- Three jobs in a linear actuator: stop the rod from turning, carry the slider along, and signal home.
- Heights are from the rod's axis.
- Rod: flat seat at 5.5 mm with a 2.8 mm hole; its wall ends at 2.25 mm, where a 4 mm screw turns.
- Slider: 4 mm hole, from 5.75 to 7.25 mm.
- Tube: lengthwise slot 3 mm wide, from 7.5 to 8.5 mm. The part is put in through it.
- Sensor: fork with a 6 mm gap, from 9.5 to 15.5 mm. Its beam is at 12.5 mm, 1 mm beyond the peg's axis at home, and should break about 1 mm before home.
- Loads: 50 N from a finger at the top, along the slot; 90 N from the slider at the end stop.
- Air, up to 50 °C; a million strokes.
- Make 1,500 a year.

A finger on the top bends the foot hardest. The foot is 2.74 mm thick and the top stands 8.5 mm above its seat: 50 × 8.5/2.02 mm³ = 210 MPa. Stainless 420, hardened and tempered tough, takes that and resists wear in the slot.

The peg is turned, and its flats are milled in one set-up so that they stay parallel. The body is 3.9 mm across with two flats 2.9 mm apart. It therefore passes the 3 mm slot, keys the rod with 0.1 mm of play, and still fills the slider's hole lengthwise.

The foot is 3.2 mm long and ends at 2.3 mm, just inside the rod's wall and clear of the screw. It is 0.06 mm thinner than its hole, which leaves room for the retaining compound that holds it. The hole's wall takes the loads, and none pulls the peg out.

The top 2.5 mm is thinned to a 2 mm blade, which leaves 2 mm to each arm of the sensor. It spans the beam's height, and its edge, 1.95 mm from the peg's axis, breaks the beam 0.95 mm before home.

CAD program (FreeCAD, mm):

```python
"""Flag peg. Its plain foot stands in the rod. Two flats run in the tube's slot: they key the rod, and keep the blade lengthwise.

PEG_SEAT and FLAG_TOP are heights from the rod's axis; the solid's own Z = 0 is the rod's seat, 5.5 mm above that axis.
"""

import FreeCAD as App
import Part
from FreeCAD import Vector

EDGE = 0.3  # lead-in chamfers
SLOT_W = 3
PEG_PLAY = 0.1
PEG_SEAT = 5.5
PEG_HOLE, PEG_FOOT_L, PEG_BOND = 2.8, 3.2, 0.06
FLAG_D, FLAG_TOP, BLADE_T, BLADE_H = 4, 14, 2, 2.5  # it breaks the sensor's beam 1 mm before home


def half_section(*corners):
    """A face to revolve about Z, through (diameter, z) corners."""
    points = [Vector(0, d / 2, z) for d, z in corners]
    return Part.Face(Part.makePolygon(points + points[:1]))


top, foot_d = FLAG_TOP - PEG_SEAT, PEG_HOLE - PEG_BOND
section = half_section(
    (0, -PEG_FOOT_L),
    (foot_d - 2 * EDGE, -PEG_FOOT_L),
    (foot_d, -PEG_FOOT_L + EDGE),
    (foot_d, 0),
    (FLAG_D - PEG_PLAY, 0),
    (FLAG_D - PEG_PLAY, top),
    (0, top),
)
peg = section.revolve(Vector(0, 0, 0), Vector(0, 0, 1), 360)
for across, height in ((SLOT_W - PEG_PLAY, top), (BLADE_T, BLADE_H)):
    for y in (across / 2, -across / 2 - FLAG_D):
        peg = peg.cut(Part.makeBox(2 * FLAG_D, FLAG_D, height, Vector(-FLAG_D, y, top - height)))

result = peg.removeSplitter()
Part.show(result)
```
